- In a barn robot, an actuator lifts the blade. This lever carries the actuator and gives way when a cow steps on the raised blade.
- Datum: its pivot, an 8 mm pin between two plates 8 apart. y points rearward, z up.
- Actuator: hangs from an 8 mm pin at (-95, 15), in a fork with a 6.6 slot.
- Gas spring: pushes forward on an 8 mm pin at (16.7, -94.5), in a fork with an 8 mm slot.
- Motion: 16° about the pivot, seldom, with no upkeep.
- Load: up to 1,400 N down at the actuator's pin, balanced by the spring.
- Under the deck, in slurry splash.
- 400 a year.

Three parallel pins in one plane call for a flat bell crank. The actuator's slot is the tightest, 6.6, so the lever is 6 thick, and laser-cut from stainless 304 because splash reaches it.

The pins would wear a bare plate and nobody greases them. All three holes are therefore reamed to 10, for thin bronze bushes with an 8 mm bore.

The bending moment is greatest at the pivot: 1,400 N × 96 mm = 134 N·m. The arms are about 36 wide there and taper to about 24 at the eyes. With the 10 mm hole taken out, the section sees about 105 MPa, half the yield stress. The inner corner between the arms is rounded by 19, so that no sharp notch sits in the most loaded place.

The model, in CadQuery:

```python
"""Lift rocker. The origin is its pivot. It is drawn flat: x here is the brief's y (rearward), y here is the brief's z (up), and the thickness runs along z. The actuator hangs on its front arm, and the gas spring pushes its tail forward."""

import math
import cadquery as cq

LIFT_Y = 140
LIFT_HIGH = 330
LUG_T = 6
ROCKER_PIVOT = (235, 315)
ROCKER_TAIL = 96
ROCKER_LEAN = 10
ROCKER_END = 11
ROCKER_HUB = 19
RELIEF_FOOT = (ROCKER_PIVOT[0] + ROCKER_TAIL * math.sin(math.radians(ROCKER_LEAN)), ROCKER_PIVOT[1] - ROCKER_TAIL * math.cos(math.radians(ROCKER_LEAN)))


def arm_end(eye):
    """The two corners of an arm beyond its eye."""
    along = eye.normalized()
    across = cq.Vector(0, 0, 1).cross(along)
    return [eye + (along - across) * ROCKER_END, eye + (along + across) * ROCKER_END]


front, tail = (cq.Vector(*eye) - cq.Vector(*ROCKER_PIVOT) for eye in ((LIFT_Y, LIFT_HIGH), RELIEF_FOOT))
inward = (front.normalized() + tail.normalized()).normalized()
elbow = inward * (ROCKER_HUB / math.sin(front.getAngle(inward)))
spots = [elbow * -1, *arm_end(front), elbow, *arm_end(tail)]

rocker = (
    cq.Workplane("XY")
    .polyline([(p.x, p.y) for p in spots])
    .close()
    .extrude(LUG_T)
    # arm ends
    .edges("|Z")
    .filter(lambda e: e.Center().Length > ROCKER_TAIL / 2)
    .fillet(ROCKER_END - 1)
    # hub and elbow
    .edges("|Z")
    .filter(lambda e: e.Center().Length < ROCKER_TAIL / 2)
    .fillet(ROCKER_HUB)
    # pivot and eyes
    .faces(">Z")
    .workplane(origin=(0, 0, 0))
    .pushPoints([(0, 0), (front.x, front.y), (tail.x, tail.y)])
    .hole(10)
)

result = rocker
```
